When a robot's coupler presses down on a parked spray gun, the gun's carrier bar must not tip; this part props the bar from the base plate. The bar's flat underside lies 59 mm above the base, and two screw recesses of 9.5 mm open in it, 11 mm either side of the prop's axis. The base is 10 mm thick and has a 5.5 mm hole on that axis, reachable from below. The prop carries about 60 N, straight down, in a paint laboratory. The gun is lifted off and set back at every tool change, and 20 props are needed a year.

Sixty newtons is almost nothing for a metal post: on 10 mm bar the stress stays under 2 MPa. The recesses in the bar set the diameter. At 10 mm the prop lands on solid metal between them, with 1.25 mm to spare on each side.

The part is therefore bright aluminium bar, faced to 59 mm and anodised black, with no turning on its outside. An M5 thread, 12 mm deep, in the foot takes a screw from under the base, so nothing stands beside the post where the gun comes down. The top edge has a 0.5 mm chamfer and the foot 0.3 mm, so that both faces sit flat without burrs.

The model, in build123d:

```python
"""Air gun rest."""

from dataclasses import dataclass
from math import radians, tan
from build123d import *

COARSE = {3: 0.5, 4: 0.7, 5: 0.8, 6: 1, 8: 1.25, 10: 1.5, 12: 1.75}
UP = (0, 0, 1)
DRILL_POINT = 118
REAM_STOCK = 0.2


@dataclass
class Holes:
    """Like holes: spots are (mouth, direction); depth is that of the full diameter."""

    spots: list
    d: float
    depth: float
    through: bool = False
    flat: bool = False
    tap: float = 0  # depth of the thread, whose size is d
    fine: float = 0  # its pitch, if it isn't coarse
    ream: float = 0  # depth that is reamed to d
    bore: tuple = ()  # counterbore: diameter, depth
    sink: float = 0  # diameter of a 90 degree countersink

    @property
    def pitch(self):
        return self.fine or COARSE[self.d]

    @property
    def core(self):
        return round(self.d - (self.pitch if self.tap else REAM_STOCK if self.ream else 0), 2)


def at(along, *points):
    return [(Vector(p), Vector(along)) for p in points]


DOCK_H = 47
JAW_FLOOR = 12
REST_D = 10
POWDER_REST, AIR_REST = (([(REST_D, 0, -0.3), (REST_D, height, -0.5)], [(0, 0), (0, height)]) for height in (DOCK_H, DOCK_H + JAW_FLOOR))
REST_TAP = Holes(at(UP, (0, 0, 0)), 5, 14, tap=12)


def outline(rows):
    """The closed polygon through rows (u, v, corner) as a face, with its corners rounded or chamfered."""
    with BuildSketch() as sketch:
        with BuildLine():
            Polyline(*[row[:2] for row in rows], close=True)
        make_face()
        for u, v, corner in (row for row in rows if len(row) == 3):
            vertex = sketch.vertices().sort_by_distance((u, v, 0))[0]
            fillet(vertex, corner) if corner > 0 else chamfer(vertex, -corner)
    return sketch.sketch


def half_section(outside, inside):
    return Plane.XZ * outline([(d / 2, *rest) for d, *rest in (*outside, *reversed(inside))])


def hole_cutter(holes):
    steps = [(holes.d, holes.tap or holes.ream), (holes.core, holes.depth)] if 0 < (holes.tap or holes.ream) < holes.depth else [(holes.d, holes.depth)]
    rows, z = ([(holes.sink, 0)], (holes.sink - holes.d) / 2) if holes.sink else ([], 0)
    for d, end in ([holes.bore] if holes.bore else []) + steps:
        rows, z = rows + [(d, z), (d, end)], end
    point = 0 if holes.through or holes.flat else holes.core / 2 / tan(radians(DRILL_POINT / 2))
    with BuildPart() as cutter:
        revolve(half_section(rows, [(0, 0), (0, z + point)]), Axis.Z)
    return cutter.part


def drill(*tables):
    for holes in tables:
        cutter = hole_cutter(holes)
        with Locations(*[Plane(spot, z_dir=way) for spot, way in holes.spots]):
            add(cutter, mode=Mode.SUBTRACT)


def turned(profile, *tables):
    with BuildPart() as piece:
        revolve(half_section(*profile), Axis.Z)
        drill(*tables)
    return piece.part


result = turned(AIR_REST, REST_TAP)
```
